- Closes an opening in the underside of a parcel cabinet and carries the cabinet's backup battery, which must come out with it.
- Datum: the opening's centre, at the floor sheet's underside. The opening is 72 x 92. M4 nuts sit in the sheet at (±43, ±40).
- Battery: 66 x 86, 0.42 kg, stands up into the opening; M3 threads in its base at (0, ±30).
- A robot drives underneath: stay within 8 mm below the sheet, screw heads included.
- The cabinet holds other people's parcels, so a passer-by must not be able to open it with ordinary tools.
- Dry, indoors; seen only from the floor.
- 1,000 a year.

A flat plate does everything here: it covers the hole, and the battery stands on it. I use 2 mm 5052. The battery weighs only 4 N, and with screw heads of 2.2 the hatch hangs 4.2 below the sheet, half of what is allowed.

The outline is 100 x 116 with rounded corners. It laps the opening by 14 and 12 mm, enough to take in the four M4 nuts with metal outside each hole.

The corner holes are 4.5 mm, for tamper-resistant button screws. Two 3.4 mm holes on the centreline take the battery's M3 screws from below. The battery is fixed to the hatch first, and both go up together, with the lead plugged in on its slack.

It is laser-cut and powder-coated, with no bends.

The model, in build123d:

```python
"""Pack hatch. The locker's own battery comes down with it."""

from build123d import *

HATCH_T = 2
PACK_W = 66
PACK_L = 86
PACK_HATCH_SCREWS = [(x, y) for x in (-43, 43) for y in (-40, 40)]


def discs(points, d):
    with BuildSketch() as holes:
        with Locations(*points):
            Circle(d / 2)
    return holes.sketch


PACK_HOLES = [(0, -30), (0, 30)]

with BuildPart() as part:
    with BuildSketch():
        RectangleRounded(PACK_W + 34, PACK_L + 30, 8)
        add(discs(PACK_HATCH_SCREWS, 4.5), mode=Mode.SUBTRACT)
        add(discs(PACK_HOLES, 3.4), mode=Mode.SUBTRACT)
    extrude(amount=-HATCH_T)

result = part.part
```
